- Carries one rotor motor at the end of a drone's beam, and sets the rotor's lean.
- Datum: where the motor's axis meets the plane of its mounting posts. z points away from the beam, x outward along it.
- Motor: four hexagon posts, 5.5 mm across flats, with M3 threads on a 35 mm circle. Two lie on the x axis and two on the y axis.
- Beam: 20 mm wide and 40 mm high, filled where bolts cross. Its near face lies 7.5 mm below the datum and is tilted 5° about y, one way on half the brackets and the other way on the rest.
- Two 3.1 mm holes cross the beam along y, at (x, z) = (−16, −23.5) and (2, −14.5).
- Loads: 40 N along the axis, pulling or pushing, and 1.2 N m about it; constant vibration.
- Volume: 800 a year; rain and dust.

One section suits all the brackets: a 3 mm flange with two 2.5 mm cheeks that straddle the beam. At 800 a year it earns an extrusion die. Each 6061 piece is sawn 44 mm long, milled in two set-ups, tumbled and anodised.

The cheeks stand 20.3 mm apart, and 0.8 mm lead-ins help them over the 20 mm beam. The two bolts are 20 mm apart in close 3.1 mm holes, so the holes alone fix the 5° lean. The same bracket therefore serves both directions.

The flange's underside floats 4.5 mm off the beam. At the screws on the x axis the tilt takes 1.5 mm of that, and about 3 mm remains for a 1.65 mm head. The other two screws sit outside the cheeks.

The cheeks taper from 27 mm to 5 mm toward the tip, where no bolt needs them, yet keep 3.6 mm of metal beside the outer hole. The flange's corners are cut off because the posts lie on the axes. A 14 mm hole opens the middle.

The model, in CadQuery:

```python
"""Motor bracket. Here z = 0 is the flange's underside, 3 mm below the brief's datum; x and y are the brief's."""

import cadquery as cq

M3_CLOSE = 3.1
M3_CLEAR = 3.4
LAP_W = 20.3
BRACKET_W = 44
BRACKET_T = 3
BRACKET_CORNER = 13
BRACKET_EYE = 14
CHEEK_T, CHEEK_H, CHEEK_TOE, CHEEK_HEEL, CHEEK_LEAD_IN = 2.5, 27, 5, 9, 0.8
CHEEK_BOLTS = [(-16, -20.5), (2, -11.5)]
MOTOR_BOLTS = 35

CHEEK_OUT = LAP_W / 2 + CHEEK_T
BRACKET_SECTION = [(s * y, z) for s, order in ((1, 1), (-1, -1)) for y, z in
                   [(LAP_W / 2, 0), (LAP_W / 2, CHEEK_LEAD_IN - CHEEK_H), (LAP_W / 2 + CHEEK_LEAD_IN, -CHEEK_H), (CHEEK_OUT, -CHEEK_H), (CHEEK_OUT, 0),
                    (BRACKET_W / 2, 0), (BRACKET_W / 2, BRACKET_T)][::order]]
CHEEK_SLOPE = [(CHEEK_HEEL - BRACKET_W / 2, -CHEEK_H), (BRACKET_W / 2, -CHEEK_TOE)]

piece = cq.Workplane("YZ").polyline(BRACKET_SECTION).close().extrude(BRACKET_W / 2, both=True)
piece = piece.cut(
    cq.Workplane("XZ").polyline(CHEEK_SLOPE + [(BRACKET_W / 2, -CHEEK_H)]).close().extrude(BRACKET_W, both=True)
)
for a in (-1, 1):
    for b in (-1, 1):
        x, y = a * BRACKET_W / 2, b * BRACKET_W / 2
        corner = [(x, y), (x - a * BRACKET_CORNER, y), (x, b * CHEEK_OUT)]
        piece = piece.cut(cq.Workplane("XY").polyline(corner).close().extrude(BRACKET_T))
piece = piece.cut(
    cq.Workplane("XY").polarArray(MOTOR_BOLTS / 2, 0, 360, 4).circle(M3_CLEAR / 2).extrude(BRACKET_T)
)
piece = piece.cut(cq.Workplane("XY").circle(BRACKET_EYE / 2).extrude(BRACKET_T))
# close holes, here and in the beam, set the cant
piece = piece.cut(
    cq.Workplane("XZ").pushPoints(CHEEK_BOLTS).circle(M3_CLOSE / 2).extrude(BRACKET_W, both=True)
)

result = piece
```
